A floor robot's front bumper must return forward after every touch. This part does that from the middle of the nose. Sizes are from the robot's centre and the floor.

1. It stands on two bosses for 2.2 mm screws, 6 mm to each side of the centre line, 135 mm ahead, their tops 35 mm high.
2. It presses on the bumper's inner wall, an upright arc of radius 157.4 mm. That wall is plain only between heights of 30 and 47 mm.
3. The bumper moves 3.5 mm back and 2.8 mm to each side. The push may grow by no more than 1.5 N over the 3.5 mm.
4. It must press evenly on both sides and not scratch the wall.
5. Indoor dust and damp from mopping; 50,000 a year.

The push has to be soft and even, so I use two long wings from one strip instead of a coil at the centre. Half-hard stainless 301 strip, 0.3 mm thick, is blanked, then bent.

Each wing is 8 mm high and bears about 54 mm from the centre line. From the edge of the 22 mm foot that leaves 43 mm free: 3 × 193,000 × 0.018 / 43³ = 0.13 N/mm. Two wings add 0.9 N over 3.5 mm, and the travel bends them by only some 165 MPa.

The foot lies flat on the bosses with two 2.4 mm holes. A bend of 2.4 mm radius turns it up into the web, so the wings stand at heights of 38.7 to 46.7 mm, within the plain band. The last 5 mm of each wing turns back by 35 degrees, so a smooth bend slides on the wall and not a cut edge. Each wing is bent 12 degrees forward, and the model shows it free, before the bumper presses it back to about 6. Bent by only 6 degrees, the wings would stop some 0.2 mm short of the wall and not push at rest. The larger angle sets each wing about 4 mm further forward and leaves 4 × 0.26 = 1 N at rest, against some 0.3 N to slide a bumper of about 100 g. Preload and travel together then bend the wings by 165 × 7.5 / 3.5 = about 350 MPa, so the strip is half-hard, which yields at about 760 MPa.

The model, in FreeCAD:

```python
"""Bumper leaf spring. The origin is on the centre line, 143 mm ahead of the robot's centre and 35 mm above the floor, level with the bosses' tops; +y is ahead, +z up."""

import FreeCAD as App
import Part
from FreeCAD import Vector

SMALL_CLEAR = 2.4
LEAF_T = 0.3  # half-hard stainless 301
LEAF_R = 1.5
LEAF_Y = 143
LEAF_WIDE = 8
LEAF_WEB, LEAF_WING, LEAF_TIP, LEAF_ANGLES = 15, 39, 5, (12, -35)  # free angles; the fitted bumper presses the wings back to about 6 degrees
LEAF_FOLD_R, LEAF_NECK, LEAF_FOOT, LEAF_SCREWS = 2.4, 1, (22, 10), [(-6, 135), (6, 135)]


def bent_strip(run, thick, radius):
    """Edge view of a strip from the origin along +x, its top at y = thick. run: flat, bend angle, flat, ..."""
    here, sides = App.Placement(), ([], [])
    for k, size in enumerate(run):
        if k % 2:
            centre = Vector(0, radius + thick if size > 0 else -radius, 0)
            steps = [App.Placement(Vector(0, 0, 0), App.Rotation(Vector(0, 0, 1), size * f), centre) for f in (0, 0.5, 1)]
        else:
            steps = [App.Placement(), App.Placement(Vector(size, 0, 0), App.Rotation())]
        for side, y in zip(sides, (0, thick)):
            points = [(here * step).multVec(Vector(0, y, 0)) for step in steps]
            curve = Part.Arc(*points) if k % 2 else Part.LineSegment(*points)
            side.append(curve.toShape())
        here = here * steps[-1]
    start = Part.makeLine(Vector(0, thick, 0), Vector(0, 0, 0))
    end = Part.makeLine(here.multVec(Vector(0, 0, 0)), here.multVec(Vector(0, thick, 0)))
    return Part.Face(Part.Wire(sides[0] + [end] + sides[1][::-1] + [start]))


wing = (LEAF_WEB, LEAF_ANGLES[0], LEAF_WING, LEAF_ANGLES[1], LEAF_TIP)
root = LEAF_FOLD_R + LEAF_T + LEAF_NECK

right = bent_strip(wing, LEAF_T, LEAF_R).extrude(Vector(0, 0, LEAF_WIDE))
left = right.mirror(Vector(0, 0, 0), Vector(1, 0, 0))
wings = right.fuse(left).translated(Vector(0, 0, root))

# The foot's edge view stands in the YZ plane: x to y, y to z, z to x
foot = bent_strip((LEAF_FOOT[1], 90, 2), LEAF_T, LEAF_FOLD_R).extrude(Vector(0, 0, LEAF_FOOT[0]))
foot.Placement = App.Placement(
    Vector(-LEAF_FOOT[0] / 2, -LEAF_FOLD_R - LEAF_FOOT[1], 0),
    App.Rotation(Vector(1, 1, 1), 120),
)

leaf = wings.fuse(foot).removeSplitter()
for x, y in LEAF_SCREWS:
    leaf = leaf.cut(Part.makeCylinder(SMALL_CLEAR / 2, LEAF_T, Vector(x, y - LEAF_Y, 0)))

result = leaf
Part.show(result)
```
